Under a pool robot, each half of the floor brush is turned from its outer end. One part takes the drive from an idler, runs in the hull's wall and turns the brush tube.

Distances run along the brush axis from the idler's inner face, outward positive.
- Idler: 36 teeth, module 1.5, 20 degrees, 7.2 mm wide, 45 mm away.
- Hull bore: 24.6 to 24.7 mm, from -6.2 to -0.5 mm.
- Brush tube: hexagonal inside, 19 mm across flats, its end at -7.3 mm.
- Room round the teeth: 21 mm radius. The wheel begins at +11 mm.
- 78 rpm. A jammed brush takes the motor's full peak, 1.1 N m here.
- Fitted from outside, after the brush is in place, without screws.
- Runs in pool water with some sand, never greased.
- 40,000 a year.

Gear, bearing and coupling sit on one axis within 30 mm, so I make them one moulding. Acetal suits all three, since it runs wet without grease.

A centre distance of 45 mm gives 24 teeth. A jam puts 1.1 N m / 18 mm, about 61 N, on a tooth. Over 7.2 mm of width that is roughly 17 MPa at the root, well under acetal's yield of about 60.

Behind the teeth, a 24.2 mm journal runs in the hull's bore with about half a millimetre of play, which lets fine sand through. Next comes a hexagonal plug, 14 mm long. It starts 0.14 mm larger than the tube and tapers half a degree, so it enters easily and grips over its last millimetres.

The part is hollow from end to end, which keeps its walls between about 2.3 and 2.8 mm, except at the hexagon's corners, where they reach 3.8. A solid core would sink and pull the teeth out of shape.

CAD program (build123d, mm):

```python
"""Brush gear."""

import math
from build123d import *

CUT = Mode.SUBTRACT
DRAFT = 1
MODULE = 1.5
BACKLASH = 0.3
BRUSH_TEETH = 24
GEAR_Y, TRAIN_W = 141.5, 7.2  # inner face and width of the brush train


def polar(centre, radius, angle):
    return centre[0] + radius * math.cos(math.radians(angle)), centre[1] + radius * math.sin(math.radians(angle))


PLUG_AF = 19
RING_W = 32
RINGS = 4
BRUSH_Y = 6
JOURNAL_D = 24


def slope(angle):
    return math.tan(math.radians(angle))


def outline(corners, inset=0.0):
    """A closed wire through corners (x, y) or (x, y, radius), moved inward by inset."""
    points = [Vector(*c[:2]) for c in corners]
    sense = math.copysign(1, sum(a.cross(b).Z for a, b in zip(points, points[1:] + points[:1])))
    ends = []
    for k, corner in enumerate(corners):
        come, go = (points[k] - points[k - 1]).normalized(), (points[(k + 1) % len(points)] - points[k]).normalized()
        turn = math.atan2(come.cross(go).Z, come.dot(go))
        left = Vector(0, 0, 1).cross(come + go).normalized()
        tip = points[k] + left * (sense * inset / math.cos(turn / 2))
        radius = max(corner[2] - inset * sense * math.copysign(1, turn), 0.3) if len(corner) > 2 else 0
        run = radius * math.tan(abs(turn) / 2)
        ends.append((tip - come * run, tip + left * math.copysign(radius / math.cos(turn / 2) - radius, turn), tip + go * run, radius))
    edges = []
    for k, (start, middle, end, radius) in enumerate(ends):
        edges.append(Edge.make_line(ends[k - 1][2], start))
        if radius:
            edges.append(Edge.make_three_point_arc(start, middle, end))
    return Wire(edges)


def stack(corners, *levels, plane=Plane.XY):
    """A solid ruled through one outline at several levels (height, inset)."""
    return Solid.make_loft([plane * Pos(0, 0, z) * outline(corners, inset) for z, inset in levels], ruled=True)


def prism(corners, start, end, draft=DRAFT, inset=0.0, plane=Plane.XY):
    """The outline at the height start, drawn to the height end and narrowing by draft."""
    return stack(corners, (start, inset), (end, inset + abs(end - start) * slope(draft)), plane=plane)


def hexagon(across_flats):
    return [polar((0, 0), across_flats / math.sqrt(3), 60 * k) for k in range(6)]


def turned(*corners):
    """A section (radius, z) turned about z."""
    return Solid.revolve(Plane.XZ * Face(outline(corners)), 360, Axis.Z)


def peg(at, d, start, end, draft=DRAFT, plane=Plane.XY):
    """A round boss or hole: diameter d at the height start, narrowing by draft toward the height end."""
    base = Plane(plane.from_local_coords((*at, start)), plane.x_dir, plane.z_dir * math.copysign(1, end - start))
    length = abs(end - start)
    return Solid.make_cone(d / 2, d / 2 - length * slope(draft), length, base) if draft else Solid.make_cylinder(d / 2, length, base)


def gear_face(teeth, inner=False, inset=0.0):
    """Involute teeth of 20 degrees, one of them on +x. inner: the room inside a ring gear, whose lobes are the ring's gaps."""
    pitch = MODULE * teeth / 2
    base = pitch * math.cos(math.radians(20))
    root, tip = (pitch - 0.85 * MODULE, pitch + 1.25 * MODULE) if inner else (pitch - 1.25 * MODULE - inset, pitch + MODULE - inset)
    involute = lambda r: math.tan(math.acos(base / r)) - math.acos(base / r)
    half = lambda r: math.degrees((math.pi * MODULE + (BACKLASH if inner else -BACKLASH) - 4.5 * inset) / (4 * pitch) + involute(pitch) - involute(max(r, base)))
    radii, edges = (max(root, base), pitch, tip), []
    for k in range(teeth):
        rise, fall, following = ([polar((0, 0), r, 360 * n / teeth + way * half(r)) for r in (root, *radii)] for n, way in ((k, -1), (k, 1), (k + 1, -1)))
        foot = [Edge.make_line(*rise[:2]), Edge.make_line(*fall[:2])] if root < base else []
        edges += [*foot, Edge.make_three_point_arc(*rise[1:]), Edge.make_line(rise[3], fall[3]), Edge.make_three_point_arc(*fall[1:]), Edge.make_line(fall[0], following[0])]
    return Face(Wire(edges))


TUBE_LENGTH, PLUG_L = RINGS * RING_W + 0.4, 14
JOURNAL_L = GEAR_Y + 0.2 - BRUSH_Y - TUBE_LENGTH


def tube_plug(start, way):
    return prism(hexagon(PLUG_AF + 0.14), start, start + way * PLUG_L, 0.5)


rim = MODULE * (BRUSH_TEETH / 2 - 1.25) - 2.8
with BuildPart() as gear:
    extrude(gear_face(BRUSH_TEETH), TRAIN_W, dir=(0, 0, 1))
    add([peg((0, 0), JOURNAL_D + 0.2, 0, -JOURNAL_L, 0.6), tube_plug(-JOURNAL_L, -1)])
    add(turned((0, TRAIN_W), (rim, TRAIN_W), (rim - 0.1, 2.6), (9.4, 2.6), (9.3, 2.5 - JOURNAL_L), (7.3, 2.5 - JOURNAL_L), (7.1, -JOURNAL_L - PLUG_L), (0, -JOURNAL_L - PLUG_L)), mode=CUT)

result = gear.part
```
